Design the top and back wall of a hood over an upright motor on a robot's turntable. Heights are from the floor, and distances run backward from the turning axis. The motor is 80 mm square, stands from 32 to 112 behind the axis and reaches height 385. In front, the wall rests on a pad at height 395 with two M4 threads, 11 ahead of the axis and 32 apart. The pad ends at a raised step 22 ahead of the axis. At the back it meets an upright face at 152 with two M4 threads at height 225, 56 apart. Two flat side plates, 2 mm thick with outer faces 90 apart, are welded to its long edges. Dust and splashes are the only load. The yearly need is 300.

One strip can make both walls, so this is 2 mm 5052 sheet, laser-cut, bent and then TIG-welded to the sides. The alloy bends and welds well, and the hood is painted after welding.

The strip is 86 mm wide. The two 2 mm sides lie against its edges and bring the hood to 90 mm. Its underside rests on the pad at 395, which leaves 10 mm over the motor, and its back lies on the face at 152. Its front edge stops 1 mm short of the pad's step.

The corner is a 29 mm bevel made by two 45° bends. Their inside radius is 4 mm, twice the thickness, so that the quarter-hard sheet doesn't crack. Four 4.5 mm holes take the M4 screws, two through the top and two through the back, so the welded hood comes off in one piece. The back ends at height 214, 11 mm below its screws.

The part in FreeCAD (millimetres):

```python
"""Hood back."""

import math
import FreeCAD as App
import Part
from FreeCAD import Vector

PX, PZ = Vector(1, 0, 0), Vector(0, 0, 1)
CLEAR = {3: 3.4, 4: 4.5, 5: 5.5, 6: 6.6, 8: 9, 10: 11}
HOOD_HALF = 45
HOOD_TOP = 397
HOOD_REAR = 154
HOOD_BOTTOM = 214
HOOD_BEVEL = 29
HOOD_SHEET = 2
PAD_FRONT = -22
PAD_REAR = -2


def clearance(at, out, m, depth):
    """A clearance hole's cutter, from its mouth inwards, longer by 1 at both ends."""
    return Part.makeCylinder(CLEAR[m] / 2, depth + 2, at + out, -out)


HOOD_TOP_SCREWS = [Vector((PAD_FRONT + PAD_REAR) / 2 + 1, y, HOOD_TOP - HOOD_SHEET) for y in (16, -16)]
HOOD_REAR_SCREWS = [Vector(HOOD_REAR - HOOD_SHEET, y, HOOD_BOTTOM + 11) for y in (28, -28)]


def hood_line(inset):
    """The hood's top, bevel and back, in x and z."""
    k = inset * math.tan(math.radians(22.5))
    return [(PAD_FRONT + 1, HOOD_TOP - inset), (HOOD_REAR - HOOD_BEVEL - k, HOOD_TOP - inset), (HOOD_REAR - inset, HOOD_TOP - HOOD_BEVEL - k), (HOOD_REAR - inset, HOOD_BOTTOM)]


def round_bends(shape, inset, radius):
    """Rounds the two bends of one side of the sheet."""
    bends = [Vector(x, 0, z) for x, z in hood_line(inset)[1:3]]
    edges = [e for e in shape.Edges if any(e.CenterOfMass.distanceToPoint(p) < 0.01 for p in bends)]
    return shape.makeFillet(radius, edges)


half = HOOD_HALF - HOOD_SHEET
points = [Vector(x, -half, z) for x, z in hood_line(0) + hood_line(HOOD_SHEET)[::-1]]
back = Part.Face(Part.makePolygon(points + points[:1])).extrude(Vector(0, 2 * half, 0))
back = round_bends(back, 0, 2 * HOOD_SHEET + HOOD_SHEET)
back = round_bends(back, HOOD_SHEET, 2 * HOOD_SHEET)

holes = [clearance(p + PZ * HOOD_SHEET, PZ, 4, HOOD_SHEET) for p in HOOD_TOP_SCREWS]
holes += [clearance(p + PX * HOOD_SHEET, PX, 4, HOOD_SHEET) for p in HOOD_REAR_SCREWS]

result = back.cut(holes)
Part.show(result)
```
